We need 2,000 a year of the piece that stands between a desktop robot arm's fixed base and its waist bearing. Datum: waist axis, deck top at z = 0.

- Deck below: 7 mm centre hole, four 3.4 mm holes on a 14 mm circle from 0°, and two 2.6 mm holes on a 16 mm circle at 45° and 225° for 2.5 x 10 dowels.
- Hub above: the same holes, and a 23.95 mm pilot that reaches down to z = 4. It has to be centred here.
- Bearing: the fixed inner ring is 30 mm in the bore and 33.6 mm outside, with its underside at z = 6.
- A plate with a 38.5 mm bore turns round you from z = 4.5 upward.

M3 screws pass up from the deck into the hub. A 5.5 mm screw head and its key must pass along the axis. Loads are 1 N m tipping from the arm's weight and 2.38 N m twist at stall. Indoors, dry.

The piece has to carry a bearing ring, centre a hub and pass on twist, all about one axis. That makes it a turned part, in 6061-T6. Rim and recess are cut in one chucking, so the ring's seat is square to the hub's centring.

The rim is 33 mm across, just inside the 33.6 mm ring, so it can't touch anything that turns. It stands 6 mm high. The recess is 24 mm, which leaves the pilot 0.05 mm of play. Its floor lies at 3.7 mm, 0.3 mm under the pilot, so the hub can't bottom before it clamps the ring. A 0.4 mm lead-in guides it home.

The dowels are pressed here, in reamed holes of 2.49 mm, and slide into deck and hub. At 2.38 N m each carries 2.38 / 0.016 = 149 N. Over 2.5 x 3.7 mm that is 16 MPa. The four screw holes are 3.4 mm, and the 7 mm bore passes the centre screw.

The model, in build123d:

```python
"""Waist spacer. Its rim carries the inner ring, its recess centres the hub, and its two dowels clock deck and hub."""

from math import cos, radians, sin
from build123d import *

M2, M2_5, M3, M4 = 2, 2.5, 3, 4
CLEAR = {M2: 2.4, M2_5: 2.9, M3: 3.4, M4: 4.5}
PRESS, SEAT_LEAD = 0.01, 0.3  # the dowels' interference, and the chamfer at the mouth of their holes
DOWEL_D = 2.5
DOWEL_SEAT = DOWEL_D - PRESS
HORN_PCD = 14
HORN_ACCESS = 7
WAIST_SPACER = 6
HUB_FLANGE_D = 33
WAIST_PILOT_D = 24
WAIST_PILOT = 2.3
WAIST_DOWEL_PCD = 16
DOWN = (0, 0, -1)
UNDERSIDE = Plane((0, 0, 0), z_dir=DOWN)
HANGING = (Align.CENTER, Align.CENTER, Align.MAX)


def polar(radius, angle, centre=(0, 0)):
    return (centre[0] + radius * cos(radians(angle)), centre[1] + radius * sin(radians(angle)))


def circle_of(diameter, count, start=0, centre=(0, 0)):
    return [polar(diameter / 2, start + k * 360 / count, centre) for k in range(count)]


def seats(diameter, depth, *places):
    """Reamed holes with a lead-in chamfer, as a body to subtract."""
    with BuildPart() as tool:
        with Locations(*places):
            Cylinder(diameter / 2, depth, align=HANGING)
            Cone(diameter / 2, diameter / 2 + SEAT_LEAD, SEAT_LEAD, align=HANGING)
    return tool.part


WAIST_SCREWS, WAIST_DOWELS = circle_of(HORN_PCD, 4), circle_of(WAIST_DOWEL_PCD, 2, 45)
LEAD_IN = 0.4
SPACER_FLOOR = WAIST_SPACER - WAIST_PILOT

with BuildPart() as spacer:
    with BuildSketch(Plane.XZ):
        Polygon((HORN_ACCESS / 2, 0), (HUB_FLANGE_D / 2, 0), (HUB_FLANGE_D / 2, WAIST_SPACER), (WAIST_PILOT_D / 2 + LEAD_IN, WAIST_SPACER),
                (WAIST_PILOT_D / 2, WAIST_SPACER - LEAD_IN), (WAIST_PILOT_D / 2, SPACER_FLOOR), (HORN_ACCESS / 2, SPACER_FLOOR), align=None)
    revolve(axis=Axis.Z)
    with Locations(*WAIST_SCREWS):
        Hole(CLEAR[M3] / 2)
    add(seats(DOWEL_SEAT, SPACER_FLOOR, *[UNDERSIDE.shift_origin((x, y, 0)) for x, y in WAIST_DOWELS]), mode=Mode.SUBTRACT)

result = spacer.part
```
